- Cover of a spring catch for LED cabinet locks. It guides the slide that a finger pushes; the cabinet's weight doesn't pass through it.
- Datum: the lock's axis and the top of the 60 × 42 block that it closes.
- Slide: 3.04 mm plate, 39 wide, its rear edge 18 behind the axis at rest; it moves 11 forwards and must stop at both ends. A 17 mm tongue leaves it at the rear and turns up, its bend starting 25.4 behind the axis. In front the slide ends in a yoke, 24 wide, that reaches 12 ahead of the axis at rest; a 3 mm spigot inside each spring ends 7 ahead.
- The slide carries a jaw whose top is at 3 mm and may lift only 0.5.
- Two 6 mm springs at ±16, axes at 1.5, push back from 18 in front.
- The lock's 14 mm head rises through the middle.
- Two 4 mm dowels stand 3 proud of the block, at ±24.5 and 14 behind.
- Two M4 screws come up through the block at ±24.5, abreast of the axis, and stand 7 proud.
- Wet, gritty, greased. 2,000 a year.

Most of this part is a slideway, 3.5 mm deep, cut from below in one set-up with its holes. The depth leaves the 3.04 plate free and stops the jaw after 0.5 mm of lift. At 36 long, its rear wall stops the slide at rest, and its front wall meets the slide's spigots after 11 mm. Between the spigots that wall is open, 24.6 wide, to let the yoke out.

Grooves 9 mm wide make room for the upper part of each spring and leave it a flat seat on the front wall. At the rear a notch, 7.5 deep, lets the tongue through; at full travel the bend is 14.4 from the axis and the notch ends at 13.5. A 14.5 mm hole lets the lock's head rise.

The cover is only 8 mm thick. Two M4 threads through it hold the catch shut, so I choose 7075-T6 for stronger threads. It is milled from flat bar and hard anodised, as the slide rubs on it. The dowel holes are 4.1, a slip fit, so the cover lifts off for cleaning.

The part in CadQuery (millimetres):

```python
"""Receiver housing."""

import math
import cadquery as cq

SIDES = (-1, 1)
DRILL_POINT = 140
EDGE = 1
SMALL_EDGE = 0.5
ENTRY_HOLE = 14.5  # for the lock's head, taken as 14 mm
RECEIVER_L = 60
RECEIVER_W = 42
RECEIVER_R = 6
HOUSING_H = 8
HOUSING_SCREW = 4
HOUSING_SCREWS = [(s * 24.5, 0) for s in SIDES]
DOWELS = [(s * 24.5, -14) for s in SIDES]  # one hole for each dowel that stands in the block
DOWEL_SLIP = 4.1
DOWEL_BLIND = 4
SLIDE_T = 3.04
TONGUE_W = 17
SLIDE_W = 39
SLIDE_PLAY = 0.3
YOKE_W = 24
ROOT_R = 0.5
WAY_L, WAY_H, WAY_R, TONGUE_NOTCH = 36, 3.5, 2.5, 7.5  # greased slideway; the notch clears the tongue's bend at full travel
SPRING_X = 16
SPRING_FITTED = 27
SPRING_ROOM = 6.4
ROOF_GROOVE_W, ROOF_GROOVE_R = 9, 1.7  # leaves each spring a flat seat on the slideway's end wall
WAY_W, TONGUE_SLOT = SLIDE_W + 2 * SLIDE_PLAY, TONGUE_W + 2 * (ROOT_R + SLIDE_PLAY)
SPRING_Y, SPRING_Z = WAY_L / 2 - SPRING_FITTED, SLIDE_T / 2
SPRING_GROOVES = [(s * SPRING_X, SPRING_Y + SPRING_FITTED / 2) for s in SIDES]
ROOF_GROOVES = [(x, y - EDGE / 2, ROOF_GROOVE_W, SPRING_FITTED + EDGE, ROOF_GROOVE_R) for x, y in SPRING_GROOVES]


def tan(degrees):
    return math.tan(math.radians(degrees))


def point_length(diameter):
    """Length of a drill's point."""
    return diameter / 2 / tan(DRILL_POINT / 2)


def pocket(x, y, length, width, radius, depth, edge=0):
    """A round-cornered pocket up from the underside, with a chamfered mouth."""
    body = (
        cq.Workplane("XY", origin=(x, y, 0))
        .box(length, width, depth, centered=(True, True, False))
        .edges("|Z")
        .fillet(radius)
    )
    if edge:
        mouth = cq.Sketch().rect(length + 2 * edge, width + 2 * edge).vertices().fillet(radius + edge).reset()
        throat = cq.Sketch().rect(length, width).vertices().fillet(radius).reset()
        body = body.union(
            cq.Workplane("XY", origin=(x, y, 0))
            .placeSketch(mouth, throat.moved(cq.Location((0, 0, edge))))
            .loft(ruled=True)
        )
    return body


def drilling(diameter, depth, edge):
    """A pointed hole up from the underside, with a chamfered mouth."""
    r = diameter / 2
    return (
        cq.Workplane("XZ")
        .polyline([(0, 0), (r + edge, 0), (r, edge), (r, depth), (0, depth + point_length(diameter))])
        .close()
        .revolve(360, (0, 0), (0, 1))
    )


SLIDEWAY = (0, 0, WAY_W, WAY_L, WAY_R)
TONGUE_WAY = (0, -RECEIVER_W / 2, TONGUE_SLOT, 2 * TONGUE_NOTCH, WAY_R)
YOKE_WAY = (0, WAY_L / 2, YOKE_W + 2 * SLIDE_PLAY, RECEIVER_W - WAY_L + 2 * (WAY_R + EDGE), WAY_R)

housing = (
    cq.Workplane("XY")
    .box(RECEIVER_L, RECEIVER_W, HOUSING_H, centered=(True, True, False))
    .edges("|Z")
    .fillet(RECEIVER_R)
    .pushPoints(HOUSING_SCREWS)
    .circle(HOUSING_SCREW / 2)
    .cutBlind(HOUSING_H)
)
# Slideway, spring grooves and room for the lock's head
housing = housing.cut(pocket(*SLIDEWAY, WAY_H, SMALL_EDGE))
for groove in ROOF_GROOVES:
    housing = housing.cut(pocket(*groove, SPRING_ROOM / 2 + SPRING_Z, SMALL_EDGE))
housing = housing.cut(pocket(*YOKE_WAY, WAY_H))
housing = housing.cut(pocket(*TONGUE_WAY, HOUSING_H))
housing = housing.cut(cq.Workplane("XY").circle(ENTRY_HOLE / 2).extrude(HOUSING_H))
for x, y in DOWELS:
    housing = housing.cut(drilling(DOWEL_SLIP, DOWEL_BLIND, SMALL_EDGE).translate((x, y, 0)))

result = housing
```
